We need the finger knob for a throttle needle: 0.05 N m, either way, ten turns from shut to open.

The needle ends in a knurled shank, 3.2 mm across and 2.6 mm long, that rises from a small 4.6 mm head. The knob's foot rests on that head; take it as z = 0. There is no flat or thread on the shank, and the knob is put on last, by a straight push with no heat or glue.

A lock ring of 11 mm lies below on the same axis. Its raised rim can come up to z = 0, with 8.8 mm clear inside, and fingers must reach it past the knob. Above there is room for 10 mm.

People will knock it, and no shank end may show. 2,000 a year.

A push fit on a knurl asks for a plastic that stretches without cracking. I take acetal, with a 3.1 mm blind bore on the 3.2 mm shank: 0.1/3.1 is about 3% of stretch, while the knurl bites against turning.

The knob is 8.2 mm across, so it stays inside the lock ring's 8.8 mm and leaves that ring's edge free for the fingers. At this size 0.05 N m needs 0.05/0.0041 = 12 N at the rim. Six flutes, 1.7 mm wide and 0.5 mm deep, give the grip.

Height is 3.5 mm plus a 0.5 mm crown. The bore is 2.6 mm deep, just the shank's length, and 1.4 mm of plastic closes it above.

The flutes open upward and the walls lean in by 1 degree, so a plain two-part mould releases it without side cores. The upper edges are rounded 0.3 mm.

The part in CadQuery (millimetres):

```python
"""Knob."""

import cadquery as cq

KNURL_L = 2.6
KNOB_D = 8.2
KNOB_H = 3.5
KNOB_EDGE = 0.3
KNOB_FLUTES = 6
KNOB_FLUTE_W = 1.7
KNOB_FLUTE_DEPTH = 0.5
KNOB_BORE, CROWN_D, CROWN_H = 3.1, 6.7, 0.5
DRAFT = 1

flutes = (
    cq.Sketch()
    .parray(KNOB_D / 2, 180 / KNOB_FLUTES, 360, KNOB_FLUTES)
    .rect(2 * KNOB_FLUTE_DEPTH, KNOB_FLUTE_W)
    .reset()
    .vertices()
    .fillet(KNOB_EDGE)
)

# the raised crown
crown = (
    cq.Workplane("XY", origin=(0, 0, KNOB_H))
    .circle(CROWN_D / 2)
    .extrude(CROWN_H, taper=30)
)

knob = (
    cq.Workplane("XY")
    .circle(KNOB_D / 2)
    .extrude(KNOB_H, taper=DRAFT)
    .faces(">Z")
    .edges()
    .fillet(KNOB_EDGE)
    .cut(cq.Workplane("XY").placeSketch(flutes).extrude(KNOB_H, taper=-DRAFT))
    .union(crown)
    .faces(">Z")
    .edges()
    .fillet(KNOB_EDGE)
    .cut(cq.Workplane("XY").circle(KNOB_BORE / 2).extrude(KNURL_L))
)

result = knob
```
